- Job: guards the side of a rotating camera head and covers a locating transmitter, whose 33 kHz field must reach the street.
- Datum: the centre of a flat seat in the metal head, 44 mm from the roll axis; u along that axis, v across.
- Seat: 49.4 × 36.4, corner radius 10. The head round it has a radius of 48.
- Threads in the seat: six M2.5, at u = −18, 0 and 18, v = ±12.
- Transmitter: 30 × 14 × 3, potted on the seat's centre, long side along u. Only one of the head's two seats has it, but one spare must fit both.
- Loads: scrapes along pipe walls, knocks, a hand leaning with 120 N.
- Sewage; 240 a year.

Metal over the transmitter would shield its field, so the cover has to be plastic. Acetal takes knocks, slides well and soaks up little water. At this number I mill it from plate.

The pad is 49 × 36, with 0.2 mm of gap all round in its seat. At 5.5 thick its rim lies 49.5 from the roll axis, outside the 48 mm radius, so it touches the pipe before the metal does. A 1.5 chamfer round the top helps it ride over edges.

A pocket 30.4 × 14.4 and 3.2 deep clears the transmitter. Above it the outer face is dished by 0.8, which leaves a 1.5 mm roof and keeps rubbing off it.

The six screw heads sit on 2.5 mm of plastic, and cap heads of M2.5 end 0.5 below the surface. Both pads have the pocket, so one spare fits either side.

The model, in FreeCAD:

```python
"""Side pad. A plastic pad covers the sonde, which is potted on the head's seat, lets its field out, and takes the knocks."""

import FreeCAD as App
import Part
from FreeCAD import Vector

CLEARANCE = {2: 2.4, 2.5: 2.9, 3: 3.4, 4: 4.5, 5: 5.5}
SPOT_FACE = {2: 4.2, 2.5: 5, 3: 6, 4: 7.5}
PAD = (49, 36)
PAD_R = 10
PAD_T = 5.5
PAD_SCREWS = [(18 * k, side * 12) for k in (-1, 0, 1) for side in (-1, 1)]
SONDE = (30, 14, 3)


def panel(width, height, radius, thickness, z=0):
    """A plate centred on the Z axis, with rounded corners and its underside at z."""
    plate = Part.makeBox(width, height, thickness, Vector(-width / 2, -height / 2, z))
    corners = [e for e in plate.Edges if e.BoundBox.ZLength > thickness / 2]
    return plate.makeFillet(radius, corners)


def bore(d, depth, at):
    return Part.makeCylinder(d / 2, depth, at, Vector(0, 0, -1))


def counterbored(d, depth, seat, at):
    return bore(CLEARANCE[d], depth, at).fuse(bore(SPOT_FACE[d], seat, at))


PAD_EDGE, PAD_SEAT, PAD_DISH = 1.5, 2.5, 0.8

pad = panel(*PAD, PAD_R, PAD_T)
pad = pad.makeChamfer(PAD_EDGE, [e for e in pad.Edges if e.CenterOfMass.z > PAD_T - 0.01])
pad = pad.cut(panel(PAD[0] - 20, PAD[1] - 20, 6.5, PAD_DISH, PAD_T - PAD_DISH))
for x, y in PAD_SCREWS:
    pad = pad.cut(counterbored(2.5, PAD_T, PAD_T - PAD_SEAT, Vector(x, y, PAD_T)))
# The sonde's pocket
pad = pad.cut(panel(SONDE[0] + 0.4, SONDE[1] + 0.4, 3.2, SONDE[2] + 0.2))

result = pad.removeSplitter()
Part.show(result)
```
